Between a mower's blade motor and its plastic blade disc sits one hub, turning at 2,900 rpm with up to 0.4 N m. Measured down from the shaft's 10 mm shoulder, the shaft is 8 mm across with a flat 3 mm from its axis, is 15.5 mm long and has an M4 thread in its end; the disc's seat lies at 16 mm, with a 14 mm hole in its middle, a centring rim of 38.2 mm bore and 2.4 mm height and three holes for M4 screws on a 28 mm circle. A fixed guard tube of 25 mm bore reaches down to 3 mm; wet clippings fly all round, the disc must come off for replacement, and 20,000 hubs are needed a year.

Runout here becomes vibration at the blades, so bore and seat must be true to each other. The hub is turned from 6061-T6 bar, which is light, cuts fast and doesn't rust.

It is 16 mm long. The shaft ends 0.5 mm short of its lower face, so a screw and washer there clamp the hub against the shoulder rather than bottoming on the shaft. The D-shaped bore is broached with 0.05 mm of play. At 0.4 N m the flat takes about 230 N on 41 mm2, under 6 MPa on average.

The flange, 38 mm across and 6 mm thick, fits the disc's rim and gives the three M4 threads one and a half diameters of depth. Above it the body narrows to 16 mm. It turns inside the guard tube with 4.5 mm all round, and the wide flange below shields that gap from grass thrown straight up. Between flange and tube 7 mm stay open at the side, though, and clippings can slant up through there to the motor, whose sealed bearings must keep them out.

CAD program (FreeCAD, mm):

```python
"""Blade hub. z = 0 is its lower face, on the disc's seat; z points up, and the shaft's shoulder is at z = 16."""

import FreeCAD as App
import Part
from FreeCAD import Vector


def turned(points):
    """A half section (r, z), revolved about z."""
    outline = Part.makePolygon([Vector(r, 0, z) for r, z in points + points[:1]])
    return Part.Face(outline).revolve(Vector(0, 0, 0), Vector(0, 0, 1), 360)


def around(count, solid, start=0.0):
    return [solid.rotated(Vector(0, 0, 0), Vector(0, 0, 1), start + 360 * k / count) for k in range(count)]


def hole(x, y, z0, z1, d):
    return Part.makeCylinder(d / 2, z1 - z0, Vector(x, y, z0))


SPINDLE_D = 8
SPINDLE_FLAT = 3
HUB_D, HUB_FLANGE, HUB_H, HUB_T, HUB_PCD = 16, 38, 16, 6, 28


def d_section(d, flat, z0, z1):
    """A round with one flat."""
    block = Part.makeBox(2 * d, 2 * d, z1 - z0 + 2, Vector(flat - 2 * d, -d, z0 - 1))
    return hole(0, 0, z0, z1, d).common(block)


hub = turned([(0, 0), (HUB_FLANGE / 2 - 0.5, 0), (HUB_FLANGE / 2, 0.5), (HUB_FLANGE / 2, HUB_T - 0.5), (HUB_FLANGE / 2 - 0.5, HUB_T), (HUB_D / 2, HUB_T), (HUB_D / 2, HUB_H - 0.5), (HUB_D / 2 - 0.5, HUB_H), (0, HUB_H)])
hub = hub.cut([d_section(SPINDLE_D + 0.05, SPINDLE_FLAT + 0.05, -1, HUB_H + 1), *around(3, hole(HUB_PCD / 2, 0, -1, HUB_T + 1, 4))])

result = hub
Part.show(result)
```
